- Rear wall of a drawer for baby clothes, 10 kg in all.
- It stands between two drawer sides, 774.6 mm apart, 12 thick and 180 high. Its lower edge is level with theirs.
- Two 4 x 32 countersunk wood screws come through each side, 44 and 140 above the lower edge, on the middle of this part's thickness.
- The drawer's bottom panel, 6 thick, has its underside 12 above the lower edge and reaches 5.3 mm into the front face. It is pushed in from the rear before this part is fitted.
- The panel's rear edge presses down with about 40 N.
- Fitted at home with a screwdriver; clothes must not snag on it.
- 60,000 a year.

The four screws run into the ends of the board, so the board has to hold a thread there. Plywood does, and 12 mm leaves about 4 mm of wood on each side of a 4 mm screw. The pilots are 2.8 across and 22 deep, 2 more than the screws reach.

The groove is 6.4 wide for the 6 mm panel, so a coat of paint doesn't jam it. At 6 deep it takes half the thickness and gives the panel 0.7 mm of play at its edge. The 12 mm of wood below it carries the 40 N easily.

I keep the height at 180, level with the sides, so nothing slips out over the rear. The board is sawn, grooved straight through, bored in the ends and painted. Its long edges are rounded 1.5 for the sake of the clothes.

The model, in CadQuery:

```python
"""Drawer back."""

import cadquery as cq

WIDTH = 860
PANEL = 18
EASE = 1.5
OPEN_W = WIDTH - 2 * PANEL
SLIDE_GAP = 12.7
BOX_W, BOX_H, BOX_T = OPEN_W - 2 * SLIDE_GAP, 180, 12
BOX_IN = BOX_W - 2 * BOX_T
BOX_SCREW_ZS = (44, 140)
GROOVE_W = 6.4
BOX_GROOVE_Z, BOX_GROOVE_D = 12, 6
SCREW_L = 32
PILOT = {3.5: 2.5, 4: 2.8, 4.2: 3, 5: 3.5, 8: 6}  # by the screw's diameter
HANDS = (-1, 1)

back = (
    cq.Workplane("XY")
    .box(BOX_IN, BOX_T, BOX_H, centered=(True, True, False))
    .edges("|X")
    .fillet(EASE)
)

groove = cq.Workplane("XY", origin=(0, -BOX_T / 2, BOX_GROOVE_Z)).box(
    BOX_IN, 2 * BOX_GROOVE_D, GROOVE_W, centered=(True, True, False)
)
back = back.cut(groove)

for h in HANDS:
    pilots = (
        cq.Workplane("YZ", origin=(h * BOX_IN / 2, 0, 0))
        .pushPoints([(0, z) for z in BOX_SCREW_ZS])
        .circle(PILOT[4] / 2)
        .extrude(-h * (SCREW_L - BOX_T + 2))
    )
    back = back.cut(pilots)

result = back
```
